A robot's neck has a turning upper part and a fixed lower part. The fixed part closes the view into the chest and carries no load beyond a knock from a hand.

Datum: the neck's axis, at the ends of four standoffs.
- Standoffs: M3 threads at (±31.5, ±31.5), reached from above before the chest cover goes on.
- The chest cover has an 82 mm round opening, between roughly 8 and 16 mm above the datum. Over the standoffs 5 mm of height is free under the cover.
- The turning part above begins 36.6 mm over the datum, 79.8 mm across. It must look continuous with this one and never touch it.
- A 31 mm hub turns in the middle.
- Indoors, painted white.
- 300 a year.

It is a short tube with a flange at its foot: the tube is what people see, and the flange hides under the chest cover. I mould it in ABS, 2.5 mm thick throughout, so it doesn't sink where tube and flange meet.

The tube narrows by about 1 degree, inside and out, from 81 mm across at the flange to 79.8 at the top. That is the moulding draft, and it brings the top edge to exactly the turning part's diameter. It ends 35.8 mm up, which leaves a 0.8 mm gap to turn in. Through the 82 mm opening it has about 0.7 mm all round.

The flange reaches 98 mm across. Its four 3.4 mm holes lie 44.5 mm from the axis, so M3 button heads clear the tube by about 1 mm, and with 2.5 mm of flange they stay below the 5 mm limit.

The part in FreeCAD (millimetres):

```python
"""Neck collar."""

import FreeCAD as App
import Part
from FreeCAD import Vector

PLATE = 4.76
MOULDED = 2.5
CLEAR = {2.5: 2.9, 3: 3.4, 4: 4.5, 5: 5.5, 6: 6.6}


def both(*points):
    """Each point and its mirror image across the middle plane."""
    return [(side * x, *rest) for x, *rest in points for side in (1, -1)]


def corners(across, along):
    return both((across / 2, along / 2), (across / 2, -along / 2))


BEAM_Z = 1162
NECK_R = 40
NECK_SEAM = 1228
COLLAR_POST = 25
COLLAR_HOLES = corners(63, 63)
COLLAR_Z = BEAM_Z + PLATE + COLLAR_POST


def turned(profile):
    """A body of revolution about z, from its (radius, height) outline."""
    points = [Vector(r, 0, z) for r, z in profile]
    face = Part.Face(Part.makePolygon([*points, points[0]]))
    return face.revolve(Vector(0, 0, 0), Vector(0, 0, 1), 360)


def drills(points, d, span=(-300, 300)):
    """Holes along z."""
    return [Part.makeCylinder(d / 2, span[1] - span[0], Vector(x, y, span[0])) for x, y in points]


high = NECK_SEAM - 0.4 - COLLAR_Z
part = turned([(NECK_R - 2, 0), (49, 0), (49, MOULDED), (NECK_R + 0.5, MOULDED), (NECK_R - 0.1, high), (NECK_R - 2.6, high)])
part = part.cut(drills(COLLAR_HOLES, CLEAR[3]))

result = part
Part.show(result)
```
